- Centres a small motor and a gearbox on one axis at the end of a robot's wrist, and closes the gearbox's grease space. 300 a year.
- Datum: the gearbox's mounting face. "Behind" means toward the motor.
- Gearbox: flange 80 mm across and 16 mm thick, with a centring rim 56 mm across that stands 3 mm behind the datum. Only the flange may seat. Twelve M3 screws on R 36 from 15° pass through it.
- Wrist: end face 82 mm across, 7 mm behind the datum, with a 62 mm bore and threads for those same M3 screws.
- Motor: its face is 11 mm behind the datum, inside the wrist's bore. Centring rim 30 mm across, 2.5 mm high; four M4 screws from its flange on a 46 mm circle at 45°.
- Peak torque 33 N m. The outer rim is exposed to weld fume.
- Motors get replaced.

Motor and gearbox share one shaft line, so their seats should come from one lathe part. It is turned from C45. Steel threads stand repeated motor changes better than aluminium, and blackening adds only about 1 µm, so the fits stay as turned.

The flange is 82 mm across and 7 mm thick. A spigot 4 mm long enters the wrist's 62 mm bore with 0.08 mm of play. The gearbox centres in a 56 mm recess 3.5 mm deep: its rim is 3 mm long, so it stays clear of the floor and only the flange bears.

Twelve clearance holes let the gearbox's own M3 screws clamp the ring to the wrist. At 33 N m each holds 33 / (12 × 0.036) = 76 N.

The motor centres in a 30 mm bore and screws into 7.5 mm of steel. A groove 1.1 mm deep round that bore takes an O-ring under the motor's face, thread locker seals the screws, and the motor's own oil seal closes its shaft. The gearbox's flange bears metal to metal on the ring and has no O-ring, so its face must be wetted with anaerobic flange compound at each assembly. Only all four together keep the grease in.

The model, in CadQuery:

```python
"""J6 ring."""

import cadquery as cq

LEAD_IN = 0.5  # chamfer at bores and spigots
MILLED_PLAY = 0.08  # off a large spigot, where it or its bore is milled
CLEARANCE = {3: 3.4, 4: 4.5, 5: 5.5, 6: 6.6, 8: 9, 10: 11, 12: 13.5, 14: 15.5}  # ISO 273 medium

# AC servo motor, 40 frame
SERVO_PILOT = 30
SERVO_CIRCLE = 46
SERVO_SCREW = 4

# Strain wave reducer, size 17
UNIT_BODY_D = 56
UNIT_BACK = -3
CASE_BOLTS, CASE_BOLT_R, CASE_BOLT_SIZE = 12, 36, 3

MOTOR_GROOVE = (1.1, 2)
J6_MOTOR_RING = 33
STUB_R = 41
STUB_PILOT = 62
J6_RING_T, J6_RING_SPIGOT = 7, 4
J6_RING_FLOOR = UNIT_BACK - 0.5  # clear of the reducer's spigot, so that only its flange seats


def j6_ring_profile():
    """From the reducer's seat, downward."""
    spigot, top, seat, pilot = (STUB_PILOT - MILLED_PLAY) / 2, -J6_RING_T - J6_RING_SPIGOT, UNIT_BODY_D / 2, SERVO_PILOT / 2
    outside = [(spigot - LEAD_IN, top), (spigot, top + LEAD_IN), (spigot, -J6_RING_T), (STUB_R, -J6_RING_T), (STUB_R, 0)]
    return outside + [(seat + LEAD_IN, 0), (seat, -LEAD_IN), (seat, J6_RING_FLOOR), (pilot, J6_RING_FLOOR), (pilot, top + LEAD_IN), (pilot + LEAD_IN, top)]


groove = (
    cq.Workplane("XY", origin=(0, 0, -J6_RING_T - J6_RING_SPIGOT))
    .circle(J6_MOTOR_RING / 2 + MOTOR_GROOVE[1])
    .circle(J6_MOTOR_RING / 2)
    .extrude(MOTOR_GROOVE[0])
)

result = (
    cq.Workplane("XZ")
    .polyline(j6_ring_profile())
    .close()
    .revolve(360, (0, 0, 0), (0, 1, 0))
    .cut(groove)
    # clearance holes for the reducer's case bolts
    .faces(">Z")
    .workplane(origin=(0, 0, 0))
    .polarArray(CASE_BOLT_R, 15, 360, CASE_BOLTS)
    .circle(CLEARANCE[CASE_BOLT_SIZE] / 2)
    .cutThruAll()
    # tapped holes for the motor, right through the floor
    .faces(">Z")
    .workplane(origin=(0, 0, 0))
    .polarArray(SERVO_CIRCLE / 2, 45, 360, 4)
    .circle(SERVO_SCREW / 2)
    .cutThruAll()
)
```
